A circuit board, 48 × 76 mm with M3 holes 40 × 68 mm apart, has to stand upright on top of a robot's arm, under a cover, and this bracket holds it on 10 mm standoffs. With the datum midway between two M4 threads in the arm, 28 mm apart along it, the cover's side wall is 19 mm behind and its ceiling 105 mm up; cables need 20 mm under the board. The arm's swing loads board and plugs, about 0.1 kg, with up to 12 g along the arm and less across it, the cable screens go to earth through the standoffs and the arm, which is painted, and 200 are needed a year.

A board across two faces calls for a simple angle: laser cut from 2 mm sheet and bent once. Galvanised steel needs no paint, so the standoffs make electrical contact with it. The arm's own paint would insulate the foot, so the arm must be masked there and left bare, to take the screens to earth.

The load is small, 0.1 × 12 × 9.81 = 12 N, and it acts mostly along the 48 mm width, in which the sheet is stiff. Even if all of it pushed across the sheet, at the board's middle 60 mm up, it would bend the upright with only 12 × 60 / (48 × 2² / 6) = 23 MPa, and mild steel yields at about 200.

The upright is 98 mm high, 7 mm under the ceiling, with the board's holes at 26 and 94 mm. The board's lower edge is then 22 mm up, which leaves the cables their room. The foot points under the board and is 20 mm deep, with its holes 13 mm from the upright's back, so the bracket stays 6 mm off the cover's wall. The price is that the foot must be screwed down before the board goes on. The bend is 2 mm inside, and the free corners are rounded by 2 mm.

The part in FreeCAD (millimetres):

```python
"""Board bracket. An angle; its origin lies under the heel, and the foot points to -y."""

import math
import FreeCAD as App
import Part
from FreeCAD import Vector

CLEARANCE = {3: 3.4, 4: 4.5, 5: 5.5, 6: 6.6, 8: 9}
UP, DOWN = 1, -1


def both_sides(*spots):
    return [(x, side * y) for x, y in spots for side in (-1, 1)]


def shifted(spots, dx, dy=0):
    return [(x + dx, y + dy) for x, y in spots]


HEAD_BOARD = (48, 76)
BRACKET_T = 2
BRACKET_R = 2
BRACKET_FOOT = 20
BRACKET_H = 98
BRACKET_BOARD_Z = 60
BRACKET_SPOTS = [(-14, -13), (14, -13)]


def board_spots(size):
    return both_sides((4 - size[0] / 2, size[1] / 2 - 4), (size[0] / 2 - 4, size[1] / 2 - 4))


BRACKET_FOOT_HOLES = [Vector(x, y, BRACKET_T) for x, y in BRACKET_SPOTS]
BRACKET_BOARD_HOLES = [Vector(x, 0, z) for x, z in shifted(board_spots(HEAD_BOARD), 0, BRACKET_BOARD_Z)]


def drill(part, spots, d, depth, direction):
    """Cuts the holes out of the part."""
    return part.cut([Part.makeCylinder(d / 2, depth, spot, direction) for spot in spots])


def at(y, z):
    """A point of the profile, on the bracket's -x side."""
    return Vector(-HEAD_BOARD[0] / 2, y, z)


def heel(r):
    """The quarter arc of radius r about the centre of the bend, from the foot to the upright."""
    c = BRACKET_R + BRACKET_T
    k = r * math.sqrt(0.5)
    return Part.Arc(at(-c, c - r), at(-c + k, c - k), at(-c + r, c)).toShape()


bend = BRACKET_R + BRACKET_T
upright = Part.makePolygon([at(0, bend), at(0, BRACKET_H), at(-BRACKET_T, BRACKET_H), at(-BRACKET_T, bend)])
foot = Part.makePolygon([at(-bend, BRACKET_T), at(-BRACKET_FOOT, BRACKET_T), at(-BRACKET_FOOT, 0), at(-bend, 0)])
profile = Part.Wire([heel(bend)] + upright.Edges + [heel(BRACKET_R)] + foot.Edges)
bracket = Part.Face(profile).extrude(Vector(HEAD_BOARD[0], 0, 0))

tips = []
for e in bracket.Edges:
    c = e.CenterOfMass
    on_side = abs(abs(c.x) - HEAD_BOARD[0] / 2) < 1e-4
    if on_side and (abs(c.z - BRACKET_H) < 1e-4 or abs(c.y + BRACKET_FOOT) < 1e-4):
        tips.append(e)
bracket = bracket.makeFillet(BRACKET_R, tips)

bracket = drill(bracket, BRACKET_FOOT_HOLES, CLEARANCE[4], BRACKET_T, Vector(0, 0, DOWN))
bracket = drill(bracket, BRACKET_BOARD_HOLES, CLEARANCE[3], BRACKET_T, Vector(0, -UP, 0))

result = bracket
Part.show(result)
```
